The folding arm of our drone turns on two short pivots, one from each side, so that cables can pass between them. You have the pivot.

All distances are from the arm's centre line, outward along the pivot's axis:
- 13 to 19: a lined plain bush in the moving half, bore 10. Nothing may stand inside 13, where the cables run.
- 20.2 to 27.8: the fixed cheek, aluminium, tapped M14 × 1.
- At 27.8: a flat seat, 22 across. Beyond it is open air, but a locking collar turns 23 mm to one side of the axis.

At full thrust the arm levers against the hinge's nose. I make that 0.95 kN across each pivot, at the bush. A dealer must be able to take it out with a hex key. Rain and fertiliser mist; 6,000 a year.

Head, thread and pin are all round on one axis, so this is a bar-turned part with a broached 6 mm hexagon.

The pin is 9.96 mm for the 10 mm bush and ends exactly at 13, flush with the cable way. It is a short cantilever: 0.95 kN at the bush's middle, 4.5 mm from the thread, gives 4.3 N m on 97 mm³, or 44 MPa. Shear adds 12 MPa. 7075-T6 carries that easily, is lighter than steel, and makes no galvanic pair with an aluminium cheek. It is anodised, because bare 7075 pits in fertiliser mist.

The M14 × 1 thread is 5.7 mm long and stops just short of the cheek's inner face, so it can't rub on the arm. A relief under the head lets the 21 mm head seat flat. The thread is set in medium-strength thread lock, with activator because the stud is anodised: vibration and folding could otherwise turn it out and free the arm. A hex key still undoes it.

The head is 11 mm high to give the key 6 mm of depth. Its outer edge is rounded by 4 mm, and it stays 12.5 mm clear of the collar.

CAD program (FreeCAD, mm):

```python
"""Pivot stud. z = 0 is the seat under the head, 27.8 from the arm's centre line; +z points outward."""

import math
import FreeCAD as App
import Part
from FreeCAD import Vector


def sind(a):
    return math.sin(math.radians(a))


def cosd(a):
    return math.cos(math.radians(a))


def turned(outside, rounding):
    """Revolves a solid piece about z. The profile (r, z) runs toward +z and ends in a convex quarter round."""
    r, z = outside[-1]
    start = Vector(r, 0, z)
    middle = Vector(r - rounding * (1 - cosd(45)), 0, z + rounding * sind(45))
    end = Vector(r - rounding, 0, z + rounding)
    arc = Part.Arc(start, middle, end).toShape()
    back = [end, Vector(0, 0, end.z), Vector(0, 0, outside[0][1])]
    lines = Part.makePolygon(back + [Vector(x, 0, y) for x, y in outside])
    section = Part.Face(Part.Wire(lines.Edges + [arc]))
    return section.revolve(Vector(0, 0, 0), Vector(0, 0, 1), 360)


def hexagon(across_flats, z0, z1):
    r = across_flats / 2 / cosd(30)
    corners = [Vector(r * cosd(a), r * sind(a), z0) for a in range(0, 360, 60)]
    return Part.Face(Part.makePolygon(corners + [corners[0]])).extrude(Vector(0, 0, z1 - z0))


SLOT_W = 40.4
STUD_SEAT = 27.8
STUD_PIN = 10
STUD_HEAD = (21, 11)
STUD_KEY = 6
TONGUE_BORE = 26
STUD_SHANK, STUD_RELIEF = STUD_SEAT - SLOT_W / 2 - 0.3, 1.6
STUD_ROUND = 4
STUD_OUT = [
    (STUD_PIN / 2 - 0.5, TONGUE_BORE / 2 - STUD_SEAT),
    (STUD_PIN / 2 - 0.02, TONGUE_BORE / 2 - STUD_SEAT + 0.5),
    (STUD_PIN / 2 - 0.02, -STUD_SHANK),
    (6.3, -STUD_SHANK),
    (7, 0.7 - STUD_SHANK),
    (7, -STUD_RELIEF),
    (6.3, -STUD_RELIEF),
    (6.3, 0),
    (STUD_HEAD[0] / 2, 0),
    (STUD_HEAD[0] / 2, STUD_HEAD[1] - STUD_ROUND),
]
STUD_KEY_DEPTH = 6

stud = turned(STUD_OUT, STUD_ROUND)
stud = stud.cut(hexagon(STUD_KEY, STUD_HEAD[1] - STUD_KEY_DEPTH, STUD_HEAD[1]))
stud = stud.cut(Part.makeCylinder(STUD_KEY / 2, 2, Vector(0, 0, STUD_HEAD[1] - STUD_KEY_DEPTH - 2)))

result = stud
Part.show(result)
```
